This plate closes the top of a cast-iron column and carries the upper end of a vertical feed screw, with its motor above. Any give here disturbs the fine feed of a grinding wheel.

Datum is the screw's axis, with y toward the column.
- Column top: 272 wide, from y = 20 to 305; its two rail pads, 44 wide at x = ±100, reach forward to y = 15. A channel 110 wide is open in its front, down to y = 51.
- Screw bearing, on the plate's upper face: flange 27 thick; pilot 63, 30 deep; four M8 x 50 on 80, at 45°.
- Motor stool, on the same face: foot 164 across and 12 thick; three M8 x 30 on 146, at 90°, 210° and 330°.
- Bellows, stuck to the underside: frame 278 wide, from y = -66 to 17.

The drive can push or pull with 8.1 kN at its peak; grinding adds 300 N. The air is damp. Sixty a year.

Stiffness and parallel faces decide this part. I take C45 flat stock, mill and bore it in one fixture, grind both faces to 31 and nickel-plate it against the damp.

The screw's axis lies 15 in front of the column's rail pads, so the plate overhangs there, and bridges the channel behind. When the drive pushes down, it lifts the plate, which tips on its rear edge at y = 125. The front screws, 87 from that edge, then hold 8,100 x 125 / 87 = 11,600 N, or 5.8 kN each. An M8 of A2-70 is tightened to about 12 kN, so the joint stays shut.

Taken as a beam of 200 between these screws, with only the 85.5 x 31 counted that is left behind the bore beside a tapped hole, this gives 11,600 x 200 / 4 / 13,700 = 42 MPa. The overhang itself, 38 ahead of the screws, sees 8,100 x 38 / 42,000 = 7 MPa. Both are low, as they should be where deflection counts.

At 280 x 210 the plate covers the whole bellows frame and reaches back over the iron. Four M8 screws hold it there, at x = ±100 and y = 38 and 108. The 63 bore goes right through, so the screw passes and the pilot seats in the same cut.

CAD program (FreeCAD, mm):

```python
"""Bearing plate."""

import math
import FreeCAD as App
import Part
from FreeCAD import Vector

PITCH = {8: 1.25}
CLEAR = {8: 9}


def ring(d, count, z=0, start=0):
    angles = [math.radians(start + 360 * k / count) for k in range(count)]
    return [Vector(d / 2 * math.cos(a), d / 2 * math.sin(a), z) for a in angles]


def block(x, y, z, r):
    """A box between these limits; its edges along z are rounded with r."""
    box = Part.makeBox(x[1] - x[0], y[1] - y[0], z[1] - z[0], Vector(x[0], y[0], z[0]))
    upright = [e for e in box.Edges if e.BoundBox.ZLength > (z[1] - z[0]) / 2]
    return box.makeFillet(r, upright)


def bore(d, z0, z1, points):
    return [Part.makeCylinder(d / 2, z1 - z0, p + Vector(0, 0, z0)) for p in points]


def holes(d, length, points):
    """Clearance holes for a set of screws."""
    return bore(CLEAR[d], -length, 0, points)


def taps(d, length, points):
    """Tapped holes for a set of screws, four pitches deeper than their tips."""
    return bore(d, -length - 4 * PITCH[d], 0, points)


SCALE_X = 140
GROUND_PLATE = 31  # from flat stock of 31.75
FEED_Y = 207
FEED_SUPPORT_THICK = 27
FEED_SUPPORT_PILOT = 63
FEED_SUPPORT_CIRCLE = 80
BEARING_PLATE_SCREWS = [Vector(x, y - FEED_Y, 0) for x in (-100, 100) for y in (245, 315)]
FEED_SUPPORT_SCREWS = ring(FEED_SUPPORT_CIRCLE, 4, FEED_SUPPORT_THICK, 45)
STOOL_SCREWS = ring(146, 3, 12, 90)

plate = block((-SCALE_X, SCALE_X), (-85, 125), (-GROUND_PLATE, 0), 10)
cutters = bore(FEED_SUPPORT_PILOT, -GROUND_PLATE, 0, [Vector(0, 0, 0)])
cutters += holes(8, 50, BEARING_PLATE_SCREWS)
cutters += taps(8, 50, FEED_SUPPORT_SCREWS)
cutters += taps(8, 30, STOOL_SCREWS)

result = plate.cut(cutters).removeSplitter()
Part.show(result)
```
